- Gives a toy dog's hind wheel its grip on smooth floors. The wheel locks when the dog pushes off, so the grip also pulls at this part's seat.
- Datum: the wheel's axis and middle plane.
- Rim: 17 mm across and 3 mm wide. Seven round ribs lie evenly spaced along it, each 1.4 mm thick and 2.2 mm long, half sunk in the surface.
- The axis is 11 mm above the floor.
- The paw leaves a slot 5.4 mm wide and 23.2 mm across. On one side the wheel's pawl reaches into it, to 2.4 mm from the middle plane, and crosses this part's side face. The wheel can shift 0.15 mm to each side.
- Load: 6 N of weight and as much grip. It must not turn on the rim, nor can a child be able to roll it off sideways.
- It is put on by hand, without glue.
- 200,000 a year; indoors, dusty floors.

The axle's height makes it 22 mm across. It is moulded in TPE, which grips, and which stretches over the ribs by hand: its 16.9 mm bore has to grow by less than 9 per cent.

Friction on the rim alone wouldn't hold it, so seven pockets match the ribs. A grip of 6 N at the tread is 7.8 N at the rim, about 1.1 N for each rib. The tyre is 4 mm wide and the pockets only 2.2 mm long, so 0.9 mm of material closes each end. That is what keeps it from walking off sideways. It overhangs the rim by 0.5 mm on each side and still has 0.7 mm to the slot.

The pawl is nearer, and sets the width: it is 0.4 mm away, or 0.25 mm when the wheel has shifted toward it. A tyre 4.4 mm wide would still clear the slot by 0.5 mm, but the pawl by only 0.2 mm, or 0.05 mm with the wheel shifted. A soft moulding's tolerance can use that up, and the tyre could then rub on the pawl.

The tread has 28 shallow grooves, 0.55 mm deep. Being four times seven, they can be set so that every pocket lies under a land between two grooves. There 1.8 mm of material is left over the rib. The mould parts round the middle of the tread.

CAD program (CadQuery, mm):

```python
"""Tyre. It is stretched over the rim's ribs. Their pockets are closed at both ends, so that it can't walk off sideways."""

import cadquery as cq

WHEEL_D, TREAD = 22, 4
TREAD_BLOCKS, TYRE_KEYS = 28, 7
TYRE_KEY = (1.4, 2.2)  # diameter and length of the ribs on the rim, and of their pockets in the tyre
HIND_RIM = 17


def tyre_keys():
    d, length = TYRE_KEY
    return (
        cq.Workplane("XY")
        .polarArray(HIND_RIM / 2, 180, 360, TYRE_KEYS)
        .circle(d / 2)
        .extrude(length / 2, both=True)
    )


grooves = (
    cq.Workplane("XY")
    .polarArray(WHEEL_D / 2, 180 / TREAD_BLOCKS, 360, TREAD_BLOCKS)
    .circle(0.55)
    .extrude(TREAD, both=True)
)

tyre = (
    cq.Workplane("XY")
    .circle(WHEEL_D / 2)
    .circle(HIND_RIM / 2 - 0.04)
    .extrude(TREAD / 2, both=True)  # the pawl lies 2.4 from the middle plane
    .cut(grooves)
    .cut(tyre_keys())
)

result = tyre
```
